Under the flank of an outdoor robot, a bracket must tie the housing of an emergency stop button to the upright chassis wall. Two stand side by side at 158 mm pitch, and 240 are needed a year. Measured from the wall's face, the bracket's middle and the ground, the wall has closed M4 nuts at 57 mm to either side, 176 up; the housing's underside lies at 224 up and takes a 2.9 mm tapping screw from below, 33 out and 19 to one side, on the left for one bracket and on the right for the other. The flank's lower edge is 52 out. Someone striking the button loads each bracket with 94 N toward the wall and 35 N upward.

One laser-cut blank of 1.5 mm aluminium, bent three times, does the job without welding. The back lies on the wall, and a shelf at its top runs out 52 mm to the flank's edge, just under the housing.

The inward push presses the back against the wall. The upward pull bends the shelf at its root. It comes from a single screw and spreads at about 45°, so it takes up only some 63 mm of the shelf's 143.5 mm width: 35 × 31.5 mm over that section gives about 47 MPa, far below the sheet's yield of some 195.

A triangular gusset is bent out at each end of the back and stiffens it. The gussets stop 3 mm below the shelf, so that the bends don't run into each other.

The shelf has a hole at 19 mm on both sides of the middle, although each bracket uses only one. The same piece therefore fits either place. At 154 mm wide it leaves 4 mm to its neighbour.

CAD program (CadQuery, mm):

```python
"""Skirt. x runs from the bracket's middle and z from the ground; y runs from the robot's middle, so the wall's face lies at y = 235."""

import cadquery as cq

BOTH = (1, -1)
CLEAR = {2.5: 2.9, 3: 3.4, 4: 4.5, 5: 5.5, 6: 6.6}

BAY_SIDE = 235
THIN = 1.5
SKIRT_X, SKIRT_W, SKIRT_LOW = 79, 154, 166
HEM = (287, 224)


def skirt(back):
    """A ribbed bracket under the flank: a back, a shelf and a gusset at each end."""
    half = SKIRT_W / 2
    inner, under = back + THIN, HEM[1] - THIN

    # back and gussets, bent from one strip
    gussets = (
        cq.Workplane("XY", origin=(0, 0, SKIRT_LOW))
        .polyline([
            (half, HEM[0]), (half, back), (-half, back), (-half, HEM[0]),
            (THIN - half, HEM[0]), (THIN - half, inner), (half - THIN, inner), (half - THIN, HEM[0]),
        ])
        .close()
        .extrude(HEM[1] - 3 * THIN - SKIRT_LOW)
        .edges("|Z").edges("<<Y[-2]").fillet(THIN)
        .edges("|Z").edges("<Y").fillet(2 * THIN)
    )
    slope = (
        cq.Workplane("YZ")
        .polyline([(back + 9, SKIRT_LOW), (HEM[0], SKIRT_LOW), (HEM[0], HEM[1] - 7)])
        .close()
        .extrude(SKIRT_W, both=True)
    )

    # back and shelf
    shelf = (
        cq.Workplane("YZ")
        .polyline([
            (back, SKIRT_LOW), (back, HEM[1]), HEM,
            (HEM[0], under), (inner, under), (inner, SKIRT_LOW),
        ])
        .close()
        .extrude(half - THIN / 2 - 3 * THIN, both=True)
        .edges(cq.selectors.NearestToPointSelector((0, inner, under))).fillet(THIN)
        .edges(cq.selectors.NearestToPointSelector((0, back, HEM[1]))).fillet(2 * THIN)
    )

    # screw holes in the back and in the shelf
    back_holes = (
        cq.Workplane("XZ", origin=(0, back, 176))
        .pushPoints([(a * 57, 0) for a in BOTH])
        .circle(CLEAR[4] / 2)
        .extrude(-THIN)
    )
    shelf_holes = (
        cq.Workplane("XY", origin=(0, 268, under))
        .pushPoints([(a * (SKIRT_X - 60), 0) for a in BOTH])
        .circle(4 / 2)
        .extrude(THIN)
    )

    return gussets.cut(slope).union(shelf).cut(back_holes).cut(shelf_holes)


result = skirt(BAY_SIDE)
```
